- Stops a fuel cartridge from hopping when a patrol robot crosses a kerb or hump. A strap already pulls the cartridge forward.
- The cartridge slides in horizontally until it rests on rubber 8 mm from the bay's front wall. It is 285 mm wide, weighs 23 kg full, and its flat shoulder lies 345 mm above its foot. Its edges are rounded by 18 mm.
- The wall is 2 mm aluminium sheet, and its far side carries electrics, so nothing may stick through.
- The bay's roof is about 60 mm above the shoulder.
- Upward force at the front edge: 225 N.
- Methanol vapour and splashes.
- A dozen needed each year.

A ledge over the shoulder is enough, since the cartridge arrives by sliding. I saw 160 mm from stock aluminium angle, 40 × 40 × 3 mm, and weld it to the wall, which leaves the far side clear.

One leg stands against the wall and the other reaches out over the cartridge, 1 mm above its shoulder. The gap lets it slide under without lifting. The reach follows from the cartridge: 8 mm of rubber and 18 mm of rounding come first, so a 40 mm leg still covers 14 mm of flat shoulder. A 25 mm leg would only meet the rounding.

With 225 N at the very edge, the leg bends at 225 × 37 / 240 = 35 MPa. The upright leg spreads that moment over 40 mm of thin wall. The aluminium is left bare; methanol can attack it in time, so splashes should be wiped off.

The model, in build123d:

```python
"""Cartridge keeper."""

from build123d import *

X, Y, Z = Vector(1, 0, 0), Vector(0, 1, 0), Vector(0, 0, 1)
KEEPER = (160, 40, 3)


def outline(points, radius=0, inset=0):
    with BuildSketch() as sketch:
        with BuildLine():
            Polyline(*points, close=True)
        make_face()
        if inset:
            offset(amount=-inset, kind=Kind.INTERSECTION)
        if radius:
            fillet(sketch.vertices(), radius)
    return sketch.sketch


def prism(sketch, axis, start, end, mode=Mode.ADD):
    """Extrudes along an axis; the sketch's u and v are the two other axes in alphabetical order."""
    plane = {"x": Plane.YZ.offset(start), "y": Plane.XZ.offset(-start), "z": Plane.XY.offset(start)}[axis]
    extrude(plane * sketch, amount=end - start, dir={"x": X, "y": Y, "z": Z}[axis], mode=mode)


length, leg, wall = KEEPER
with BuildPart() as keeper:
    prism(outline([(0, 0), (leg, 0), (leg, wall), (wall, wall), (wall, leg), (0, leg)]), "x", -length / 2, length / 2)

result = keeper.part
```
